Background: in a capacitive vacuum sensor, a thin alumina diaphragm bends toward a rigid base that carries the fixed electrode. This is the base. The datum is its axis.

- Front: diaphragm 17.7 across and 0.25 thick, fused on by printed glass and free over 10.
- Rim: drops into an 18.2 bore. A plastic foot backs it from 16.4 across outward.
- Back: a circuit board 15 across is glued on. Three wire joints stand proud of the board's underside at x = -2.54, 0 and 2.54, y = -5.3.
- Three 0.5 mm pins pass from front to board at radius 6.35, at 30, 145 and 175 degrees. Silver-filled adhesive joins them to the printed gold on the front.
- Load: about 190 N from an O-ring of 14.2 mean diameter and from overpressure.
- Depth available, with the diaphragm: 3 mm. Quantity: 20,000 a year.

The base must not bend with the diaphragm. At 2.5 mm it is ten times as thick, so a thousand times as stiff over the same width. The O-ring presses close to the backed rim, so it bends the disc little. It is alumina like the diaphragm, so the two shrink together after fusing.

The disc is dry pressed, fired and lapped flat. Its holes and pocket all lie along the pressing axis. An 18.0 diameter leaves 0.1 all round in the bore, and 0.1 chamfers protect the edges.

Each 0.7 pin hole opens on the front in a countersunk well 1.1 across, which gives the adhesive a gilded cone to grip. On the back, a slot 2.2 wide and 0.8 deep clears the three wire joints, so the board lies flat.

The model, in CadQuery:

```python
"""Cell base. Its flat underside carries the fixed electrode, the guard and the glass ring. stock is left for grinding."""

from math import cos, radians, sin
import cadquery as cq

CELL_D = 18
BASE_T = 2.5
BASE_CHAMFER = 0.1
PIN_HOLE = 0.7
PIN_WELL = 1.1
PIN_R = 6.35
PIN_ANGLES = (145, 175, 30)  # fixed electrode, diaphragm, guard; they centre the board, which fits one way only
PINS = [(PIN_R * cos(radians(a)), PIN_R * sin(radians(a))) for a in PIN_ANGLES]
LEAD_Y = -5.3
LEAD_PITCH = 2.54
SOLDER_ROOM_W, SOLDER_ROOM_DEPTH = 2.2, 0.8  # under the jumper's joints
stock = 0

base = (
    cq.Workplane("XY", origin=(0, 0, -stock))
    .circle(CELL_D / 2 + stock)
    .extrude(BASE_T + 2 * stock)
    .edges("%CIRCLE")
    .chamfer(BASE_CHAMFER + 2 * stock)
)
solder_room = (
    cq.Workplane("XY", origin=(0, 0, BASE_T - SOLDER_ROOM_DEPTH))
    .center(0, LEAD_Y)
    .slot2D(2 * LEAD_PITCH + SOLDER_ROOM_W, SOLDER_ROOM_W)
    .extrude(BASE_T)
)
base = base.cut(solder_room)
# Each pin's hole opens in a gilded well, which its silver epoxy fills
base = (
    base.faces("<Z")
    .workplane(origin=(0, 0, -stock))
    .pushPoints([(x, -y) for x, y in PINS])  # y is flipped, seen from below
    .cskHole(PIN_HOLE, PIN_WELL + 2 * stock, 90)
)

result = base
```
